A clear front is needed for a pressure gauge, 200,000 a year, to keep dust off the pointer and stay readable through years of wiping with soapy water, from -25 to +60 °C. It lies on the case's rim, 52 mm outside and 51 mm inside, and a bezel with a 52.3 mm bore presses on its front, leaving a 45.6 mm opening. Behind the rim, the pointer's hub and the stop pin come to within 1.1 mm inside a radius of 15 mm, and a flat dial lies 4.5 mm deep.

The window must centre itself, since the bezel only presses it down. A skirt on its back, 50.7 mm in diameter and 1.5 mm long, drops into the case's mouth. Its 0.3 mm of play also covers heat: at +60 °C acrylic has grown about 0.12 mm more than a steel case would.

Acrylic is clear and stands soapy water, and injection moulding forms disc and skirt in one shot. The disc is 1.5 mm thick and 52 mm across, so it rests on the rim all round. Rim and skirt have 2 degrees of draft, and a 0.5 mm radius joins the skirt to the disc on its inner side.

The gate sits on the outer edge, where the bezel hides its scar. A flat there, 0.4 mm deep, keeps the gate's stub clear of the bezel.

The part in CadQuery (millimetres):

```python
"""Window."""

import math

import cadquery as cq

WINDOW_D = 52
WINDOW_T = 1.5
SKIRT_D, SKIRT_T, SKIRT_L = 50.7, 1.1, 1.5  # centres the window in the case's mouth
GATE_FLAT = 0.4  # a flat on the window's rim keeps the gate's stub clear of the bezel

window_draft = WINDOW_T * math.tan(math.radians(2))
skirt_draft = SKIRT_L * math.tan(math.radians(2))
flat_x = WINDOW_D / 2 - GATE_FLAT

window = (
    cq.Workplane("XZ")
    .polyline(
        [
            (0, 0),
            (SKIRT_D / 2 - SKIRT_T, 0),
            # skirt
            (SKIRT_D / 2 - SKIRT_T + skirt_draft, -SKIRT_L),
            (SKIRT_D / 2 - skirt_draft, -SKIRT_L),
            (SKIRT_D / 2, 0),
            (WINDOW_D / 2, 0),
            (WINDOW_D / 2 - window_draft, WINDOW_T),
            (0, WINDOW_T),
        ]
    )
    .close()
    .revolve(360, (0, 0, 0), (0, 1, 0))
    .edges("%CIRCLE")
    .edges(cq.selectors.RadiusNthSelector(0))
    .fillet(0.5)
)

# the flat leans in with the rim's draft
gate_flat = (
    cq.Workplane("XZ")
    .polyline(
        [
            (flat_x + window_draft, -WINDOW_T),
            (WINDOW_D / 2 + 1, -WINDOW_T),
            (WINDOW_D / 2 + 1, 2 * WINDOW_T),
            (flat_x - 2 * window_draft, 2 * WINDOW_T),
        ]
    )
    .close()
    .extrude(WINDOW_D / 2, both=True)
)

result = window.cut(gate_flat)
```
